Between a pallet robot's steering bearing and the 12 mm bridge plate above it sits this hub, which centres one in the other and lets five cables, 4 to 5 mm thick, rise through the middle while the wheel steers 95° each way. The bearing's fixed inner ring has a 115 mm bore, reaches out to 175.8 mm and has eight M8 threads on a 139 mm circle, the first at 22.5°. The plate has a 115.4 mm hole and matching clearance holes. From 176 mm outward the bearing turns, and must stay at least 2 mm below the plate. The wheel pushes up with 4.1 kN. Yearly need: 200.

Three jobs meet in one ring: centring, spacing and leading cables. A 3 mm flange of 165 mm diameter lies between bearing and plate. It touches only the fixed ring and holds the turning ring 3 mm clear.

A 114.94 mm spigot reaches 4 mm down into the bearing, with 0.06 mm of play, and 12 mm up through the plate. Eight 9 mm holes in the flange pass the M8 screws.

The 103 mm bore leaves a wall of 6 mm and gives the cables room to swing. Its ends are chamfered, 3 mm at the top and 2 mm at the bottom, so they don't rub on a sharp corner.

It is turned from thick aluminium tube, which wastes less than solid bar. The 4.1 kN spreads over roughly 10,000 mm² of flange, under 1 MPa. Even eight M8 screws at 25 kN each press it with only about 20 MPa, so steel isn't needed.

The part in CadQuery (millimetres):

```python
"""Slew hub. It centres the slewing ring in the bridge, and leads the wheel's cables up."""

import cadquery as cq

BRIDGE_T = 12
SLEW, SLEW_PCD, SLEW_BOLTS, HUB_D, HUB_T, HUB_BORE = (115, 240, 28), (139, 217), 8, 165, 3, 103
CLEAR = {3: 3.4, 4: 4.5, 5: 5.5, 6: 6.6, 8: 9}


def turned(profile):
    """A round piece about z from its half section, (radius, z) point by point."""
    return cq.Workplane("XZ").polyline(profile).close().revolve(360, (0, 0, 0), (0, 1, 0))


r, inner, top = SLEW[0] / 2 - 0.03, HUB_BORE / 2, HUB_T + BRIDGE_T
hub = turned([(inner + 2, -4), (r - 0.5, -4), (r, -3.5), (r, 0), (HUB_D / 2, 0), (HUB_D / 2, HUB_T), (r, HUB_T), (r, top - 1), (r - 1, top), (inner + 3, top), (inner, top - 3), (inner, -2)])
bolts = (
    cq.Workplane("XY")
    .polarArray(SLEW_PCD[0] / 2, 22.5, 360, SLEW_BOLTS)
    .circle(CLEAR[8] / 2)
    .extrude(HUB_T)
)

result = hub.cut(bolts)
```
